This part is the frame of an air-released clamp on a profile rail 20 mm wide and 17.5 mm high, and hangs from a table face 30 mm above the rail's foot. Taking heights from that foot and lengths from the spring caps' seat, it takes four M5 screws on a 20 mm square centred at length 20.5; two pistons in 19 mm bores, 18.5 deep, along the rail at height 15 and 21.5 either side of its middle, closed by M20x0.75 caps; and, square to them at length 28.5 and height 14, two jaws with 17 mm heads and 7.8 mm shanks, backed by M18x0.75 plugs. A 9 mm boss on each piston drives a wedge, 11.8 mm high, between two rollers behind the jaw; two 16 mm disc springs under the jaw's head draw it off the rail, and a 2 mm dowel in the piston bore's floor, at height 18.5 and 15.2 from the rail's middle, keeps it upright. Air let into the jaws' chambers opens the clamp; air on the pistons' spring side boosts it. Each jaw pushes outward with up to 8,600 N and drags 860 N along the rail; 6 bar air comes through M5 fittings from either side, in coolant mist, with 3 mm kept free above the foot, and 2,000 are made a year.

The jaws try to spread the part, and any give costs clamping travel, so it is one piece of 42CrMo4, milled from quenched and tempered bar and nickel plated against the mist.

It measures 39 × 66 × 26 mm, which leaves 4 mm above the rail's foot. The channel, 20.6 × 15.5 mm, clears the rail by 0.3 mm a side and 2 mm on top. Above it a 10.5 mm bridge ties the two sides together, and 1.5 mm corner radii ease the stress there.

Each bore has its lead-in, seal seat, thread and running diameter in line, so one side's set-up cuts them all. Two 2.5 mm ducts cross the full width and join the ports on both sides. One opens into the jaw chambers through crescents; the other reaches the piston bores through a lengthwise duct and a crescent on each side.

The price of the low height is thin metal under the threads: 1 mm, 0.9 mm at the seal seats and 0.6 mm at their lead-ins.

The part in CadQuery (millimetres):

```python
"""Body. x runs along the rail from the spring caps' seat, y outward from the rail's middle, z up from the underside, 4 above the rail's foot."""

import cadquery as cq
from math import radians, tan

LENGTH, WIDTH, HEIGHT = 39, 66, 26
SIDE_Y = WIDTH / 2
EDGE, SINK = 0.3, 0.2  # chamfers on outside edges, and at the mouths of threads and bores
CHANNEL_W, CHANNEL_H, CHANNEL_R = 20.6, 15.5, 1.524
MOUNT_X, MOUNT_PITCH = 20.5, 20
M5 = 5
M5_CORE = 4.2
M5_DEEP, M5_DRILLED = 6, 7.2
GLAND = 0.8
GLAND_W = 1.3
SEAT_PLAY = 0.2  # a seal seat is this much wider than the thread behind it, clear of the tap's crests
LEAD, MOUTH = 30, 0.3  # lead-in for the seals: its angle, and how far it opens a seat on each side
BORE_Y, BORE_Z = 21.5, 11
BORE_D, BORE_DEEP = 19, 18.5
CAP_THREAD = 20
CAP_SEAT = 1.7
CAP_TAPPED = 5.6
CAP_CORE, CAP_CORE_DEEP = 19.4, 6.75  # the piston's seal, 19.3 across, passes clear of the crests
TUNNEL_D = 10.5  # leads the piston's boss and the release air between cylinder and chamber
JAW_X, JAW_Z = 28.5, 10
PLUG_THREAD = 18
PLUG_SEAT = 2.3
PLUG_TAPPED = 6.3
PLUG_CORE, PLUG_CORE_DEEP = 17.3, 7.5  # the jaw passes clear of the crests
CHAMBER_D, FLOOR_Y, WINDOW_D = 17, 12.4, 8
NEST_D, NEST_DEEP = 16.5, 0.7  # the chamber's drilled end, which centres the disc springs
KEY_D = 2
KEY_Y = 15.2
KEY_Z = 14.5
PORT_Z, PORT_OFFSET = 20.8, 6.7
RELEASE_X, BOOST_X = JAW_X + PORT_OFFSET, JAW_X - PORT_OFFSET
DUCT_Y = 16
DUCT_Z = 22.3
M3 = 3
DUCT_D, M3_DEEP = 2.5, 4.5
NOTCH_D, NOTCH_W, NOTCH_OFFSET = 12, 1.5, 6.2  # crescents that open the bores to the ducts
BLADE_OFFSET = 4  # a second crescent in the chamber clears the open wedge and leads the air past the rollers
STROKE = 8
TEE_FLOOR = 3
WEDGE_L = 13.5
WEDGE_T = 1.8
BLADE_L = 5.1
BLADE_H = 11.8
WEDGE_X = BORE_DEEP + TEE_FLOOR
FLAT_Y = 22.6
WEDGE_Y = FLAT_Y - WEDGE_T / 2
SHANK_PLAY = 0.2
JAW_D = WINDOW_D - SHANK_PLAY
JAW_GLAND_D = JAW_D + 2 * GLAND
SIDES = (-1, 1)  # near, far


def along(side, x, y=BORE_Y, z=BORE_Z):
    """A plane on a cylinder's axis: z along the rail, x outward."""
    return cq.Plane(origin=(x, side * y, z), xDir=(0, side, 0), normal=(1, 0, 0))


def across(side, y, x=JAW_X, z=JAW_Z, way=1):
    """A plane on a jaw's axis: z outward (inward if way is -1), x along the rail."""
    return cq.Plane(origin=(x, side * y, z), xDir=(1, 0, 0), normal=(0, side * way, 0))


def notch_centre(bore, toward, offset=NOTCH_OFFSET):
    """The middle of a crescent that runs from a bore toward a point."""
    centre = cq.Vector(bore) + (cq.Vector(toward) - cq.Vector(bore)).normalized() * offset
    return centre.x, centre.y


VENT_NOTCH = notch_centre((BORE_Y, BORE_Z), (DUCT_Y, DUCT_Z))  # y, z
FEED_NOTCH = notch_centre((JAW_X, JAW_Z), (RELEASE_X, PORT_Z))  # x, z
BLADE_NOTCH = notch_centre((JAW_X, JAW_Z), (WEDGE_X + WEDGE_L - BLADE_L - STROKE, BORE_Z + BLADE_H / 2), BLADE_OFFSET)


def lead_in(step):
    """The length of a lead-in that closes by step on each side."""
    return step / tan(radians(LEAD))


def turned(*outline):
    """A solid of revolution about z, from its (radius, z) corners."""
    return cq.Workplane("XZ").polyline(outline).close().revolve(360, (0, 0, 0), (0, 1, 0)).val()


def tapped_hole(d, deep, core, drilled):
    """The room of a chamfered hole with a thread of size d that runs down from z = 0 and ends in the drill's point."""
    return turned((0, 0), (d / 2 + SINK, 0), (d / 2, -SINK), (d / 2, -deep), (core / 2, -deep),
                  (core / 2, -drilled), (0, -drilled - core / 2 / tan(radians(59))))


def threaded_mouth(thread_d, core_d, bore_d, seat_deep, tapped, core_deep):
    """The (radius, depth) corners of a bore's mouth: lead-in, seal seat, thread, and lead-in to the bore."""
    seat, major, core, bore = (thread_d + SEAT_PLAY) / 2, thread_d / 2, core_d / 2, bore_d / 2
    return [(0, 0), (seat + MOUTH, 0), (seat, lead_in(MOUTH)), (seat, seat_deep), (major, seat_deep), (major, tapped),
            (core, tapped), (core, core_deep), (bore, core_deep + lead_in(core - bore))]


def cylinder_room():
    """From the cap face inward: mouth, bore and tunnel."""
    return turned(*threaded_mouth(CAP_THREAD, CAP_CORE, BORE_D, CAP_SEAT, CAP_TAPPED, CAP_CORE_DEEP),
                  (BORE_D / 2, BORE_DEEP), (TUNNEL_D / 2, BORE_DEEP), (TUNNEL_D / 2, JAW_X), (0, JAW_X))


def chamber_room():
    """From the side face inward: mouth, chamber, the jaw's seal seat and its window."""
    floor, gland = SIDE_Y - FLOOR_Y, JAW_GLAND_D / 2
    return turned(*threaded_mouth(PLUG_THREAD, PLUG_CORE, CHAMBER_D, PLUG_SEAT, PLUG_TAPPED, PLUG_CORE_DEEP),
                  (CHAMBER_D / 2, floor - NEST_DEEP), (NEST_D / 2, floor - NEST_DEEP), (NEST_D / 2, floor), (gland + SINK, floor),
                  (gland, floor + SINK), (gland, floor + GLAND_W), (WINDOW_D / 2, floor + GLAND_W), (WINDOW_D / 2, SIDE_Y), (0, SIDE_Y))


cylinder, chamber = cylinder_room(), chamber_room()
m5_hole = tapped_hole(M5, M5_DEEP, M5_CORE, M5_DRILLED)
duct = tapped_hole(M3, M3_DEEP, DUCT_D, BOOST_X + DUCT_D / 2).rotate(cq.Vector(0, 0, 0), cq.Vector(0, 1, 0), 180)

body = (
    cq.Workplane("XY")
    .box(LENGTH, WIDTH, HEIGHT, centered=(False, True, False))
    .edges("|Z or >Z")
    .chamfer(EDGE)
)

# rail channel
channel = cq.Workplane("YZ").rect(CHANNEL_W, 2 * CHANNEL_H).extrude(LENGTH).edges("|X").fillet(CHANNEL_R)
body = body.cut(channel)

# table holes
table_holes = (
    cq.Workplane("XY", origin=(MOUNT_X, 0, HEIGHT))
    .rarray(MOUNT_PITCH, MOUNT_PITCH, 2, 2)
    .eachpoint(lambda place: m5_hole.moved(place), True)
)
body = body.cut(table_holes)

for side in SIDES:
    body = body.cut(cylinder.moved(cq.Location(along(side, 0))))
    body = body.cut(chamber.moved(cq.Location(across(side, SIDE_Y, way=-1))))
    body = body.cut(duct.moved(cq.Location(along(side, 0, DUCT_Y, DUCT_Z))))
    for x in (RELEASE_X, BOOST_X):  # ports
        body = body.cut(m5_hole.moved(cq.Location(across(side, SIDE_Y, x, PORT_Z))))
    body = body.cut(cq.Workplane(along(side, CAP_CORE_DEEP, *VENT_NOTCH)).circle(NOTCH_D / 2).extrude(-NOTCH_W))
    for centre in (FEED_NOTCH, BLADE_NOTCH):
        body = body.cut(cq.Workplane(across(side, WEDGE_Y, *centre)).circle(NOTCH_D / 2).extrude(NOTCH_W, both=True))
    body = body.cut(cq.Workplane(along(side, BORE_DEEP, KEY_Y, KEY_Z)).circle(KEY_D / 2).extrude(JAW_X - BORE_DEEP))

# cross ducts
cross_ducts = (
    cq.Workplane("XZ")
    .pushPoints([(RELEASE_X, PORT_Z), (BOOST_X, PORT_Z)])
    .circle(DUCT_D / 2)
    .extrude(WIDTH / 2, both=True)
)
body = body.cut(cross_ducts)

result = body
```
